Contact for one pole of a genderless plug, 15 A. Positions run back from the housing's front, heights from its axis, in mm.

- Mate: the same contact turned upside down, overlapping by 8.2. The two must slide, press together and settle with a click, parting at 10 to 25 N.
- Tunnel: 4.3 wide; from 15.3 back it has side grooves, 5.2 across. An inner wall, from 8.2 to 10, has its underside at +0.9.
- Under the contact lies a steel leaf spring, 3.8 wide and 0.6 thick. It presses upward, its top at about -0.97 at 5.1, and ends at 2.1. It is anchored against rearward pull.
- Wire: 2.5 mm² strands, crimped between 17 and 21.5.
- The contact is pushed in from behind, must lock itself and must resist 40 N of pull.
- 400,000 a year, two per cable.

The steel leaf does the springing, so the contact can be plain copper, tinned and 0.7 mm thick. At 3.8 mm wide it has 2.7 mm²; only a short neck drops to 1.7.

From the rear it runs under the inner wall, steps down 1.2 mm onto the leaf, then rises over a hump. The hump's top stands at +0.5 and the shank behind it at -0.28. An upside-down mate reaches to -0.5, so the two always press, and the 35° flank of the hump makes the click.

The tip curls down past square and drops over the end of the leaf, which locks it. At 40 N the neck, 0.9 mm off the wire's line, sees 40 x 0.9 / 0.2 = 180 MPa, plus 24 of tension; half-hard copper bears about 250. Ears 5.1 mm wide meet the front ends of the grooves and stop the push.

A progressive die makes it with bends of one thickness. Behind a 2.4 mm neck sits a B crimp, 4.5 mm long.

The model, in FreeCAD:

```python
"""Blade contact."""

import FreeCAD as App
import Part
from FreeCAD import Vector
from math import asin, copysign, cos, radians, sin, sqrt

PLAY = 0.1
CRIMP_W, CRIMP_H, CRIMP_R, CRIMP_L = 2.7, 1.1, 0.5, 4.5  # room of a closed B crimp, a sixth under the strands' section
CRIMP_TUCK = 0.8  # how deep the wings' tips turn into the strands
TUNNEL_FLOOR = -2.2
TUNNEL_END = 21.5
STAKE_Y = 19.8
BLADE_W, BLADE_NECK, BLADE_T, BLADE_R, BLADE_CRIMP_Y = 3.8, 2.4, 0.7, 0.7, TUNNEL_END - CRIMP_L
BLADE_LEGS = [(7.5, 45), (0.8, -45), (2.35, -35), (0.72, 53), (0.72, 87)]  # step, shank, detent, tip, hook curled past square
EAR_W, BLADE_RELIEF = 5.1, 0.6  # ears that stop the blade at the ends of their grooves
LEAF_T = 0.6
LEAF_ROOT_L = 4.5
GROOVE_Y = STAKE_Y - LEAF_ROOT_L
BLADE_WIRE_Z = TUNNEL_FLOOR + LEAF_T + BLADE_T + CRIMP_H / 2
BLADE_BACK_Z = BLADE_WIRE_Z + CRIMP_H / 2 + BLADE_T


def left_of(heading):
    """The unit vector in the YZ plane to the left of a heading."""
    return Vector(0, -sin(radians(heading)), cos(radians(heading)))


def folded(start, legs, radius, thickness, width):
    """A strip that runs forward from start (y, z) through its legs."""
    at, heading = Vector(-width / 2, start[0], start[1]), 180
    half = thickness / 2
    left, right = [], []
    start_cap = Part.makeLine(at - left_of(heading) * half, at + left_of(heading) * half)
    for length, turn in legs:
        bend = copysign(radius + half, turn)
        centre = at + left_of(heading - 90) * length + left_of(heading) * bend
        for side, offset in ((left, half), (right, -half)):
            a, b, c = [centre - left_of(heading + part * turn) * (bend - offset) for part in (0, 0.5, 1)]
            side.append(Part.makeLine(at + left_of(heading) * offset, a))
            side.append(Part.Arc(a, b, c).toShape())
        heading += turn
        at = centre - left_of(heading) * bend
    end_cap = Part.makeLine(at + left_of(heading) * half, at - left_of(heading) * half)
    outline = Part.Wire([start_cap] + left + [end_cap] + right[::-1])
    return Part.Face(outline).extrude(Vector(width, 0, 0))


def crimp_half(wall):
    """The +X half of the barrel of a closed B crimp, with its wings down."""
    lobe_x, lobe_z = CRIMP_W / 2 - CRIMP_R, CRIMP_H / 2 - CRIMP_R
    outer = CRIMP_R + wall
    diagonal = sqrt(0.5)
    notch_z = -lobe_z - sqrt(outer**2 - lobe_x**2)
    tuck_z = CRIMP_TUCK - CRIMP_H / 2
    tuck = asin((tuck_z - lobe_z) / CRIMP_R)
    tuck_x = lobe_x - CRIMP_R * cos(tuck)

    # two points make a line, three an arc
    stretches = [
        # outside of the barrel
        [(0, lobe_z + outer), (lobe_x, lobe_z + outer)],
        [(lobe_x, lobe_z + outer), (lobe_x + outer * diagonal, lobe_z + outer * diagonal), (lobe_x + outer, lobe_z)],
        [(lobe_x + outer, lobe_z), (lobe_x + outer, -lobe_z)],
        [(lobe_x + outer, -lobe_z), (lobe_x, -lobe_z - outer), (0, notch_z)],
        [(0, notch_z), (0, tuck_z)],  # the wings, pressed back to back
        # the strands
        [(0, tuck_z), (tuck_x, tuck_z)],
        [
            (tuck_x, tuck_z),
            (lobe_x - CRIMP_R * cos(tuck / 2), lobe_z + CRIMP_R * sin(tuck / 2)),
            (lobe_x - CRIMP_R, lobe_z),
        ],
        [(lobe_x - CRIMP_R, lobe_z), (lobe_x - CRIMP_R, -lobe_z)],
        [(lobe_x - CRIMP_R, -lobe_z), (lobe_x, -lobe_z - CRIMP_R), (lobe_x + CRIMP_R, -lobe_z)],
        [(lobe_x + CRIMP_R, -lobe_z), (lobe_x + CRIMP_R, lobe_z)],
        [
            (lobe_x + CRIMP_R, lobe_z),
            (lobe_x + CRIMP_R * diagonal, lobe_z + CRIMP_R * diagonal),
            (lobe_x, lobe_z + CRIMP_R),
        ],
        [(lobe_x, lobe_z + CRIMP_R), (0, lobe_z + CRIMP_R)],
        [(0, lobe_z + CRIMP_R), (0, lobe_z + outer)],
    ]
    edges = []
    for stretch in stretches:
        points = [Vector(x, BLADE_CRIMP_Y, BLADE_WIRE_Z + z) for x, z in stretch]
        edges.append(Part.makeLine(*points) if len(points) == 2 else Part.Arc(*points).toShape())
    return Part.Face(Part.Wire(edges)).extrude(Vector(0, CRIMP_L, 0))


ear_y, relief_y = GROOVE_Y + PLAY, BLADE_CRIMP_Y - BLADE_RELIEF

strip = folded((BLADE_CRIMP_Y, BLADE_BACK_Z - BLADE_T / 2), BLADE_LEGS, BLADE_R, BLADE_T, BLADE_W)
strip = strip.cut(Part.makeBox(EAR_W, CRIMP_L, 2 * BLADE_T, Vector(-EAR_W / 2, relief_y, BLADE_BACK_Z - 1.5 * BLADE_T)))

parts = []
for width, y0, y1 in ((EAR_W, ear_y, relief_y), (BLADE_NECK, relief_y, BLADE_CRIMP_Y)):
    parts.append(Part.makeBox(width, y1 - y0, BLADE_T, Vector(-width / 2, y0, BLADE_BACK_Z - BLADE_T)))

crimp = crimp_half(BLADE_T)
parts += [crimp, crimp.mirror(Vector(0, 0, 0), Vector(1, 0, 0))]

result = strip.multiFuse(parts).removeSplitter()
Part.show(result)
```
